Once a robot's wrist is bolted on, its innermost drive shaft plugs in blind from behind. This part is the socket at the shaft's front end.

Take the front end of the shaft's tube as zero, with minus toward the wrist.
- Tube: steel, 19.05 mm outside, 2.4 mm wall.
- Wrist shaft: a hardened involute spline, module 0.5, 28 teeth, 20° pressure angle, 15 mm over the tips. Its teeth are full from -46 to -28 mm, and it ends at -27 mm with a 1 mm chamfer. The play is already cut on it.
- Free space: from -58 mm on, inside a turning bore of 27.5 mm.

It passes 22 N m at peak, reversing, at 3,000 rpm, and must be able to slide a little as things warm up. Grease is allowed. Heat from joining must not reach the teeth. We need 1,500 a year.

The mating spline is hardened, so the sleeve's teeth need a strong steel: 42CrMo4, turned, then broached.

The sleeve is 24 mm outside and 58 mm long. Its teeth run from -48 to -25 mm and overlap the shaft's on both sides, so small shifts never shorten the contact. Spread over 28 teeth, 0.75 mm high and 18 mm long, the force of 22,000 / 7 = 3.1 kN gives 8 MPa. If only a quarter of the teeth bear, it is 33 MPa.

Behind the teeth the bore opens to 15.5 mm, just over their roots, so the broach runs through freely. At the rear, a 19.2 mm socket takes 10 mm of tube. The weld lies at its mouth, 35 mm from the teeth. 42CrMo4 hardens and can crack beside a cold weld, so the socket is preheated to about 250 °C, and the heater is turned down slowly after welding. Meanwhile a water-cooled copper clamp round the toothed end keeps the heat from the teeth. What little creeps through stays far below the heat at which this steel is tempered, over 500 °C, so the teeth keep their strength.

A 1 mm chamfer at the front leads the shaft in where nobody can see it. The outside leaves 1.7 mm to the turning bore.

The part in FreeCAD (millimetres):

```python
"""A6 spline sleeve. z is measured from the wrist's centre: the tube's front end, the brief's zero, lies at z = 583."""

import math
import FreeCAD as App
import Part
from FreeCAD import Vector

Z = Vector(0, 0, 1)

# A6 spline
MODULE, TEETH, SHIFT, BORE = 0.5, 28, 0, 13.5
SPLINE_D = round(MODULE * (TEETH + 2 * SHIFT + 2), 2)

# A6 tube
TUBE_D, TUBE_START = 19.05, 583
SOCKET_L, SOCKET_PLAY, SLEEVE_TEETH = 10, 0.15, 23


def polar(radius, angle):
    return radius * math.cos(math.radians(angle)), radius * math.sin(math.radians(angle))


def sleeve(outside, start, chamfer):
    """A plain land keeps the weld 35 mm from the teeth."""
    teeth, end = start + SLEEVE_TEETH, TUBE_START + SOCKET_L
    r = outside / 2
    bore = BORE / 2
    land = (SPLINE_D + 0.5) / 2
    socket = (TUBE_D + SOCKET_PLAY) / 2
    section = [
        (r - chamfer, start),
        (r, start + chamfer),
        (r, end - chamfer),
        (r - chamfer, end),
        (socket + chamfer, end),
        (socket, end - chamfer),
        (socket, TUBE_START),
        (land + chamfer, TUBE_START),
        (land, TUBE_START - chamfer),
        (land, teeth),
        (bore, teeth),
        (bore, start + chamfer),
        (bore + chamfer, start),
    ]
    points = [Vector(x, 0, z) for x, z in section]
    face = Part.Face(Part.makePolygon(points + points[:1]))
    return face.revolve(Vector(0, 0, 0), Z, 360)


def tooth_half_angle(radius, module, teeth, shift=0):
    """Half the angle that an involute tooth of 20 degrees takes up at a radius."""
    pressure = math.radians(20)
    here = math.acos(min(1, module * teeth / 2 * math.cos(pressure) / radius))
    return (math.pi / 2 + 2 * shift * math.tan(pressure)) / teeth + math.tan(pressure) - pressure - math.tan(here) + here


def spline_flanks(module, teeth, shift, count=3):
    """Rows of points on the flanks, in their order round the shaft; they reach from the root to just beyond the tip."""
    radii = [module * (teeth / 2 + shift - 1.25 + 2.45 * k / (count - 1)) for k in range(count)]
    return [[polar(r, 360 * k / teeth - way * math.degrees(tooth_half_angle(r, module, teeth, shift))) for r in radii[::way]]
            for k in range(teeth) for way in (1, -1)]


def hub_spline(z0, z1):
    flanks = [[Vector(x, y, z0) for x, y in flank] for flank in spline_flanks(MODULE, TEETH, SHIFT)]
    edges = []
    for flank, following in zip(flanks, flanks[1:] + flanks[:1]):
        edges.append(Part.Arc(*flank).toShape())
        edges.append(Part.LineSegment(flank[-1], following[0]).toShape())
    return Part.Face(Part.Wire(edges)).extrude(Vector(0, 0, z1 - z0))


start = 535
hub = sleeve(24, start, chamfer=1)
result = hub.cut(hub_spline(start, start + SLEEVE_TEETH))
Part.show(result)
```
